This bracket holds the servo that drives a laser head's vertical ball screw. It sits on the cross saddle, which moves at up to 1 m/s, so weight counts.

Take the screw's axis and the saddle's upper edge as datum.

- The saddle's edge is the only seat. It lies in a notch 100 mm wide, and reaches from 25 to 45 mm behind the axis.
- Servo, standing upright over the screw: flange 60 mm square and 7.5 mm thick, spigot 50 mm, four 5.5 mm holes on a 70 mm circle, shaft 14 mm in diameter and 30 mm long. It weighs 1.6 kg and peaks at 3.8 N m.
- Coupling: 40 mm in diameter, its top 1 mm below the saddle's edge. Its upper clamp hub is 14 mm long and should grip the shaft over its full length.
- Head slide: it runs up and down with its back 25 mm in front of the axis. At the top of its travel its sides stand above the saddle's edge, with a slot 88 mm wide between them for plate and servo.

The screw's own bearing takes the thrust. We build 200 machines a year.

The plate lies flat on the saddle's edge and reaches forward under the servo.

**Thickness: 14 mm.** Of the 30 mm shaft, 14 mm passes through the plate and 1 mm through the gap, so 15 mm is left for the coupling's 14 mm hub. A plate over 15 mm thick would take grip from the hub. The servo's M5 screws still get 12.5 mm of thread.

**Outline: 84 x 79 mm.** It fits the 100 mm notch, clears the head slide's 88 mm slot by 2 mm on each side, ends flush with the saddle's back and reaches 4 mm past the servo's front. Two M6 screws go down into the saddle, 68 mm apart and 36 mm behind the axis. There their heads clear the servo's flange. The peak torque loads each with only 3.8 / 0.068 = 56 N.

**Centring.** A 50 mm bore takes the servo's spigot and centres the servo on the plate. The plate itself can shift 0.3 mm each way in its 6.6 mm screw holes. So the M6 screws stay finger-tight until the coupling is clamped and, as the screw is turned, has drawn the shaft into line; only then are they tightened.

With loads this small, aluminium saves weight on the moving saddle. The plate is milled from flat bar with the seat bored, and anodised.

The model, in OpenSCAD:

```openscad
// Motor plate. The origin lies on the screw's axis, 82 mm below the saddle's edge; z points up, and y to the saddle's back.

$fn = 96;

CLEARANCE_6 = 6.6;
SERVO_60_CIRCLE = 70;
SERVO_60_SPIGOT = 50;
CHANNEL_FLOOR = 20;
SUPPORT_AXIS = 25;
MOTOR_PLATE_Z = [82, 96];
MOTOR_PLATE_SCREWS = [for (x = [-34, 34]) [x, SUPPORT_AXIS + 11]];
Z_SERVO_SCREW_D = 5;

module rounded(us, vs, radius) {
    offset(r = radius)
        offset(delta = -radius)
            translate([us[0], vs[0]])
                square([us[1] - us[0], vs[1] - vs[0]]);
}

module plate() {
    translate([0, 0, MOTOR_PLATE_Z[0]])
        linear_extrude(height = MOTOR_PLATE_Z[1] - MOTOR_PLATE_Z[0])
            difference() {
                rounded([-42, 42], [-34, SUPPORT_AXIS + CHANNEL_FLOOR], 4);

                circle(d = SERVO_60_SPIGOT);  // bore for the servo's spigot

                // Tapped holes for the servo's screws
                for (angle = [45 : 90 : 315])
                    rotate(angle)
                        translate([SERVO_60_CIRCLE / 2, 0])
                            circle(d = Z_SERVO_SCREW_D);

                // Clearance holes for the plate's own screws
                for (point = MOTOR_PLATE_SCREWS)
                    translate(point)
                        circle(d = CLEARANCE_6);
            }
}

plate();
```
